This cover closes the reference side of a welded pressure capsule. Datum: the end face of the housing, which is of nickel alloy 625, 54 mm outside and 47 mm in bore. Distances run outward unless noted.

1. A wave spring, 39.2 by 46.6 mm, rests on a ring 3.7 mm inside the datum. The cover must hold it at 2.2 mm, where it pushes with 145 N.
2. Two glass feedthroughs with 5 mm eyelets, 3.5 mm long, sit 8 and 16.5 mm off the axis at 0 degrees, flanged outside. Their spring seats, 4.7 mm inward of the eyelets' inner ends, must lie at 1.3 mm.
3. A 6.35 mm tube, bore 4.6 mm, is welded in on the axis.
4. Three M3 studs, 6 mm long, carry a circuit board on a 45 mm circle, at 90, 210 and 330 degrees.
5. Clean gas from vacuum to 2.75 bar gauge, at 45 °C. No leak is allowed. 600 a year.

The cover is welded to a housing of alloy 625, so it is turned from the same alloy; the joint then welds and expands as one metal.

A spigot of 46.9 mm centres it in the bore. It reaches 1.5 mm in, which leaves the wave spring its 2.2 mm. The cavity is 39 mm wide, so the rim around it supports the spring's full width.

The feedthroughs set the height. Spring seats at 1.3 mm put the inner face of the web at 6 mm, and eyelets 3.5 mm long make the web 3.5 mm thick, 9.5 mm in all. At 2.75 bar the web sees about 0.75 × 0.275 × (19.5 / 3.5)² = 6 MPa, so even with holes in it the stress is low.

The studs would pierce that web, so their holes lie in the thick rim, blind and 6.8 mm deep. The gas tube bottoms in a socket 2.5 mm deep, over a 4.6 mm passage that continues its bore. The eyelet holes are 5.1 mm.

The model, in build123d:

```python
"""Pr cover. Its spigot centres in the housing and loads the wave spring."""

from math import cos, radians, sin
from build123d import *

UP, DOWN = (Align.CENTER, Align.CENTER, Align.MIN), (Align.CENTER, Align.CENTER, Align.MAX)
SEAL_BORE = 4.6
CUFF_BORE = 6.4
CAPSULE_D = 54
PR_SOCKET = 2.5
SEAT_D = 47
RING_BORE = 39
CONTACTS = [(8, 0), (16.5, 0)]  # the two feedthroughs
COVER_H, COVER_T, SPIGOT_H, COVER_PCD, COVER_TAP, PLAY = 9.5, 3.5, 1.5, 45, 6.8, 0.1
EYELET_D = 5
COVER_TURN = 90


def three(pcd, turn):
    return [(pcd / 2 * cos(radians(turn + a)), pcd / 2 * sin(radians(turn + a))) for a in (0, 120, 240)]


with BuildPart() as cover:
    Cylinder(CAPSULE_D / 2, COVER_H, align=UP)
    Cylinder((SEAT_D - PLAY) / 2, SPIGOT_H, align=DOWN)
    with Locations((0, 0, COVER_H - COVER_T)):
        Cylinder(RING_BORE / 2, COVER_H, align=DOWN, mode=Mode.SUBTRACT)
    with Locations((0, 0, COVER_H)):
        CounterBoreHole(SEAL_BORE / 2, CUFF_BORE / 2, PR_SOCKET)
    with Locations(CONTACTS):
        Hole((EYELET_D + PLAY) / 2)
    with Locations((0, 0, COVER_H)), Locations(three(COVER_PCD, COVER_TURN)):
        Hole(3 / 2, COVER_TAP)

result = cover.part
```
